Between flights, a small drone of up to 900 g rests on a bench stand. This part joins the drone's hub to the stand's column. Ten are needed a year.

Datum: the centre of the hub's flat underside, Z up.
- The column is 20 mm in diameter, upright and on the Z axis. The drone must slip on and off by hand and not tip; allow about 25 mm of engagement.
- Two M3 screws come down through the hub's floor at X = ±8.5 mm, Y = 0. They reach 4.7 mm below the underside.
- The flat seat on the hub reaches 13 mm from the centre along X and 16 mm along Y.
- The part stays on in flight, so it should be light.
- Indoor use, dry.

The load is only the drone's weight, so what matters is a straight socket and a firm hold on two short screws. PETG, printed with the top face on the bed, leaves the socket open upward and free of support.

The socket is 20.3 mm across and 25 mm deep, with a 0.6 mm lead-in at its mouth. The outside is an octagon, 25 mm across flats, which leaves 2.35 mm of wall at the flats and stays inside the hub's 13 mm seat. Overall length is 31.5 mm, so the roof above the column is 6.5 mm thick.

That roof holds the screws. Each gets a 4 mm bore, 4 mm deep, for a heat-set M3 insert, and a clearance hole beyond it for the screw's tip. At X = 8.5 mm an insert has 2 mm of plastic to the outer flat. An 8 mm hole through the middle of the roof saves a little mass.

The part in build123d (millimetres):

```python
"""Stand sleeve. Origin in its top face; the socket takes a 20 mm tripod column."""

from build123d import *

SLEEVE_AF, SLEEVE_L, COLUMN_BORE, COLUMN_DEPTH, SLEEVE_SCREW_X = 25, 31.5, 20.3, 25, 8.5
SLEEVE_WINDOW = 8                                                           # lightening hole
M3_CLEAR = 3.4
INSERTS = {2: (3, 3), 3: (4, 4)}                                            # thread: diameter, length


def both_ways(*points):
    """The points, and the same turned half a turn."""
    return [*points, *((-x, -y) for x, y in points)]


def outline(*points):
    """A flat face through the points, whichever way round they run."""
    area = sum(a[0] * b[1] - b[0] * a[1] for a, b in zip(points, points[1:] + points[:1]))
    return Face(Wire.make_polygon(points if area > 0 else points[::-1]))


def turned(*points):
    """A solid of revolution about Z from (radius, z) points."""
    return Solid.revolve(Plane.XZ * outline(*points), 360, Axis.Z)


with BuildPart() as sleeve:
    with BuildSketch():
        RegularPolygon(SLEEVE_AF / 2, 8, major_radius=False, rotation=22.5)
    extrude(amount=-SLEEVE_L)
    mouth, bore = -SLEEVE_L, COLUMN_BORE / 2
    add(turned((0, mouth), (bore + 0.6, mouth), (bore, mouth + 0.6), (bore, mouth + COLUMN_DEPTH), (0, mouth + COLUMN_DEPTH)), mode=Mode.SUBTRACT)
    Hole(SLEEVE_WINDOW / 2)
    with Locations(*both_ways((SLEEVE_SCREW_X, 0))):
        CounterBoreHole(M3_CLEAR / 2, INSERTS[3][0] / 2, INSERTS[3][1])

result = sleeve.part
```
